Pushing a server home ends when a fixed point on its inner rail member meets a steel block on the member below. The inner member is 1.2 mm sheet, with the server lying flat against its far face. Measured from its near face, the block occupies 1.9 to 4.4 mm, and the web that carries the block begins at 4.4 mm. The stop may take a 200 N push along the rail if the other rail hangs back. It works dry and indoors, and 100,000 are made a year.

The stop needs a stout post and a flat back, which a riveted stud gives: cold headed in C10C wire, plated, then upset into the sheet.

The head is a plain cylinder 6 mm in diameter and 3.5 mm high. It overlaps the block by 1.6 mm and stays 0.9 mm off the web. Being round, it meets the block the same way however it is turned in setting.

The push acts about 2.7 mm from the sheet. On the 4 mm shank, 200 N × 2.7 mm gives about 86 MPa in bending, and the head's 6 mm seat takes part of that. The tail spreads into a 5.6 mm countersink and ends flush, so the server's side still lies flat.

The model, in FreeCAD:

```python
"""Stop stud."""

import FreeCAD as App
import Part
from FreeCAD import Vector

SHEET = 1.2
STOP_STUD = 6  # meets the block when the slide is shut
RIVET_EDGE = 0.3
STUD_RIVET = (4, STOP_STUD, 3.5, 5.6, 0, SHEET)

d, head, head_height, tail, _, grip = STUD_RIVET

profile = Part.makePolygon([
    Vector(0, 0, head_height),
    Vector(head / 2 - RIVET_EDGE, 0, head_height),
    Vector(head / 2, 0, head_height - RIVET_EDGE),
    Vector(head / 2, 0, 0),
    Vector(d / 2, 0, 0),
    Vector(d / 2, 0, (tail - d) / 2 - grip),
    Vector(tail / 2, 0, -grip),
    Vector(0, 0, -grip),
    Vector(0, 0, head_height),
])

result = Part.Face(profile).revolve(Vector(0, 0, 0), Vector(0, 0, 1), 360)
Part.show(result)
```
